An upper heater bank of about 340 kg hangs over the sheet from four round steel hangers. Two spines inside its box pass the weight to them.

What is fixed: the hangers are 30 mm across, end on the back of the box's 2 mm sheet, and have M12 threads. They stand 1,000 mm either side of the middle along each spine. The box is 2,472 mm long between its end plates. Heater cassettes begin 150 mm from the sheet, so nothing may reach that far.

What it must allow: the bank is lifted in complete but for its cassettes, and the screws are then driven from below, inside the box. It lives in oven heat. Twenty-four a year.

The screws have to be reached from inside the box, and a closed tube would need an extra access hole for each. An open channel lets head and key in directly. It lies with its back on the sheet and its flanges toward the cassettes.

The section is 80 x 40 x 6 mm in 304, sawn to 2,472 mm and welded in; it needs no paint in the heat. Two 13.5 mm holes through the 6 mm back, on its centre line and 1,000 mm either side of the middle, are its only machining. They let the M12 screws through; with a whole back, no screw could reach a hanger. Between the flanges 68 mm is free for an 18 mm screw head.

Each spine carries half the bank, 1.7 kN spread over its length. Between the hangers that gives about 0.32 kN m, or 70 MPa at the flange tips if the sheet gives no help. The 40 mm depth stays well clear of the cassettes.

The part in CadQuery (millimetres):

```python
"""Hanger spine. Along Z, about its middle; its back lies on the sheet at Y = 0, and its flanges stand toward +Y, which is down in the oven."""

import cadquery as cq

HEATER_BOX = (2480, 1900, 230)
BOX_END_T = 4

BOX_INSIDE = HEATER_BOX[0] - 2 * BOX_END_T
SPINE = (80, 40, 6)
SHEET_T = 2
BANK_HANGER_X, HANGER_HOLE = 1000, 13.5  # the hangers, from the middle; clear of their M12 screws
section = SPINE
length = BOX_INSIDE

back, flange, wall = section
holes = (
    cq.Workplane("XZ", origin=(0, wall, 0))
    .pushPoints([(0, z) for z in (-BANK_HANGER_X, BANK_HANGER_X)])
    .circle(HANGER_HOLE / 2)
    .extrude(wall + SHEET_T)  # through the back, and on through the box's sheet
)
part = (
    cq.Workplane("XY")
    .box(back, flange, length, centered=(True, False, True))
    .cut(
        cq.Workplane("XY", origin=(0, wall, 0))
        .box(back - 2 * wall, flange, length, centered=(True, False, True))
    )
    .cut(holes)
)

result = part
```
